- Two of these hold a pair of flat battery packs down on a robot's floor. The packs slide in and out lengthwise beneath them, without tools.
- Datum: the floor's upper face, midway between the packs.
- Packs: 48 mm high, side by side between three rails. The outer rails are 15 mm high, and their outer faces lie 118 mm either side of the middle.
- Floor: 5 mm aluminium, with an M5 thread 131 mm either side of the middle for each strap.
- Load: the packs weigh 6.2 kg each. In a hard landing they may be thrown upward at 3 g, shared by both straps.
- Room: up to 70 mm above the floor, 150 mm either side of the middle, and 40 mm along the packs. Drives lie above.
- Dry, inside a sealed hull.
- 20 a year.

A bridge over both packs needs no post between them, so it is one strip with four bends. Its underside is 48.5 mm up and its legs stand 0.5 mm outside the rails, so the packs slide freely but can't lift far.

Each strap takes half of 2 × 6.2 × 9.81 × 3 = 365 N. On a 240 mm span, 182 N spread evenly gives at most 5.5 N m. A strip of 30 x 3 mm has a section modulus of 45 mm³, so the stress is about 120 MPa, below the yield of 5052-H32. It will spring by some millimetres in such a landing, and there is room for that. The alloy also bends cleanly at an inner radius of 3 mm.

The strip is laser-cut, then bent. Four bends add up their errors, and the feet must meet threads 262 mm apart, so the two 5.5 mm holes are drilled after bending.

The model, in FreeCAD:

```python
"""Battery strap."""

import FreeCAD as App
import Part
from FreeCAD import Vector

CLEAR = {3: 3.4, 4: 4.5, 5: 5.5, 6: 6.6, 8: 9, 10: 11, 12: 13.5}


def grid(xs, ys):
    return [(x, y) for x in xs for y in ys]


BATTERY = (650, 102, 48)
BAY_PLAY = 0.5
BAY_RAIL = (630, 10, 15)
BAY_PITCH = BATTERY[1] + 2 * BAY_PLAY + BAY_RAIL[1]
BAY_Y = BAY_PITCH + BAY_RAIL[1] / 2
STRAP_T = 3
STRAP_SCREWS = grid((0,), (-BAY_Y - 13, BAY_Y + 13))
STRAP_W = 30


def mirrored(points):
    return [(-y, z) for y, z in points]


def bend(shape, corners, r):
    """Rounds the edges across the strap at the corners (y, z), on both sides of the middle."""
    edges = [
        e for e in shape.Edges
        if any((e.CenterOfMass - Vector(0, s * y, z)).Length < 0.01 for y, z in corners for s in (-1, 1))
    ]
    return shape.makeFillet(r, edges)


side, half = BAY_Y + BAY_PLAY + STRAP_T / 2, STRAP_T / 2
end = STRAP_SCREWS[1][1] + 11
height = BATTERY[2] + BAY_PLAY

# The lower and upper faces of the sheet, from one end to the middle
under = [(end, 0), (side - half, 0), (side - half, height)]
over = [(end, STRAP_T), (side + half, STRAP_T), (side + half, height + STRAP_T)]

outline = under + mirrored(under[::-1]) + mirrored(over) + over[::-1]
points = [Vector(-STRAP_W / 2, y, z) for y, z in outline]
section = Part.Face(Part.makePolygon(points + points[:1]))
strap = section.extrude(Vector(STRAP_W, 0, 0))

# Inner radius STRAP_T, outer radius one thickness more
strap = bend(strap, [over[1], under[2]], STRAP_T)
strap = bend(strap, [under[1], over[2]], 2 * STRAP_T)

for x, y in STRAP_SCREWS:
    strap = strap.cut(Part.makeCylinder(CLEAR[5] / 2, STRAP_T + 2, Vector(x, y, -1)))

result = strap
Part.show(result)
```
